Ten a year of the plate that closes the top of a drone's cage and carries its satellite receiver and compass. Measure from the central axis, with the receiver at 0 degrees.

- Five corner fittings, from 0 degrees, hook round a pentagon of 153 mm corner radius with 6 mm rounding. Each uses M3 bolts at 144 mm radius on its centreline, and at 129 mm out and 20 mm to either side.
- The receiver takes two M3 screws, at 56 and 86 mm radius.
- The mast's 11.98 mm journal has a flat 5.05 mm from the axis, facing 183 degrees. It must stop the plate turning. The journal ends 1.0 mm above the face that the plate rests on, and a nut must clamp the plate, never the journal, with about 5 kN.
- From above, a driver must reach screws at 29.5 and 40.5 mm radius on the display turning underneath.

Cage knocks bring about 100 N in the plate's plane at a corner. Keep it light and non-magnetic.

Everything here lies in one plane, so the plate is laser-cut from sheet. Aluminium 6061 is light and leaves the compass alone.

At 1.5 mm it stands 0.5 mm above the journal's end, so the nut always seats on the plate. The centre hole is 12.2 mm with a flat 5.15 mm from the axis, which gives 0.1 mm of play at the key.

Five windows leave a rim about 27 mm wide and 20 mm spokes that run to the corners, where the load comes in. At a receiver screw, 100 N along the spoke over (20 - 3.4) x 1.5 mm² is only 4 MPa. Across the spoke the same knock bends it, and that is the harder case: at the root, 112 mm in from the corner, a spoke without the rim's help would see 100 x 112 / (1.5 x 20² / 6) = 112 MPa. Sheet in the T6 temper yields at about 240 MPa, so it holds. Square to its face the plate is limp, and it relies on the cage round it for stiffness there.

A 6 mm hole at 30 mm radius lets a driver reach the inner display screws as each turns beneath it. The outer ones are reached through the window beside it.

The plate is too limp to tumble, so its edges are brushed on both sides before anodising.

The model, in build123d:

```python
"""Top plate."""

import math
from build123d import *

M3_CLEAR = 3.4
KEY_FLAT, KEY_PLAY = 5.05, 0.1  # a flat on the mast's journal, from the axis, keys the cage and its compass to the airframe
PLAY = 0.2
THIN_T = 1.5
BEARING_D = 12
POLE_PLATE_R, POLE_PLATE_FILLET = 153, 6
WINDOW_R0, WINDOW_R1, WINDOW_FILLET, SPOKE_W = 36, 97, 7, 20
DRIVER_R, DRIVER_D = 30, 6  # way for a driver to the display's inner screws
CORNER_BOLT_R = 129
CORNER_BOLT_Y = 20
TIP_BOLT_R = 144
TOP_AZ = -90
GPS_AZ = TOP_AZ + 72
GPS_R = 71
GPS_PITCH = 30
LEG_BOLT_R = 32
AIR_AZ = -15


def polar(r, angle):
    return r * math.cos(math.radians(angle)), r * math.sin(math.radians(angle))


def keyed_hole(play, turn=0, corner=0):
    """For the mast's journal; turned by 0, its flat lies toward -X."""
    with BuildSketch() as hole:
        Circle((BEARING_D + play) / 2)
        with Locations(Rot(0, 0, turn) * Pos(-KEY_FLAT - KEY_PLAY, 0)):
            Rectangle(BEARING_D, BEARING_D, align=(Align.MAX, Align.CENTER), mode=Mode.SUBTRACT)
        if corner:
            fillet(hole.vertices().sort_by_distance(polar(-BEARING_D, turn))[:2], corner)
    return hole.sketch


def pole_outline(grow=0):
    with BuildSketch() as outline:
        RegularPolygon(POLE_PLATE_R + grow, 5)
        fillet(outline.vertices(), POLE_PLATE_FILLET)
    return outline.sketch


def pole_window():
    """The window between the spokes at 0 and 72 degrees."""
    with BuildSketch() as window:
        RegularPolygon(WINDOW_R1, 5, major_radius=False)
        RegularPolygon(WINDOW_R0, 5, major_radius=False, mode=Mode.SUBTRACT)
        apex = Vector(polar(SPOKE_W / 2 / math.sin(math.radians(36)), 36))
        Polygon(apex, apex + polar(2 * WINDOW_R1, 0), apex + polar(2 * WINDOW_R1, 72), align=None, mode=Mode.INTERSECT)
        fillet(window.vertices(), WINDOW_FILLET)
    return window.sketch


top = True

window = pole_window()
with BuildPart() as plate:
    with BuildSketch():
        add(pole_outline())
        with PolarLocations(0, 5):
            add(window, mode=Mode.SUBTRACT)
        with PolarLocations(CORNER_BOLT_R, 5), Locations((0, CORNER_BOLT_Y), (0, -CORNER_BOLT_Y)):
            Circle(M3_CLEAR / 2, mode=Mode.SUBTRACT)
        with Locations(polar(DRIVER_R, 180)):
            Circle(DRIVER_D / 2, mode=Mode.SUBTRACT)
        with PolarLocations(TIP_BOLT_R if top else LEG_BOLT_R, 5):
            Circle(M3_CLEAR / 2, mode=Mode.SUBTRACT)
        if top:
            with Locations((GPS_R - GPS_PITCH / 2, 0), (GPS_R + GPS_PITCH / 2, 0)):
                Circle(M3_CLEAR / 2, mode=Mode.SUBTRACT)
            add(keyed_hole(PLAY, AIR_AZ - GPS_AZ), mode=Mode.SUBTRACT)
        else:
            Circle((BEARING_D + PLAY) / 2, mode=Mode.SUBTRACT)
    extrude(amount=THIN_T)

result = plate.part
```
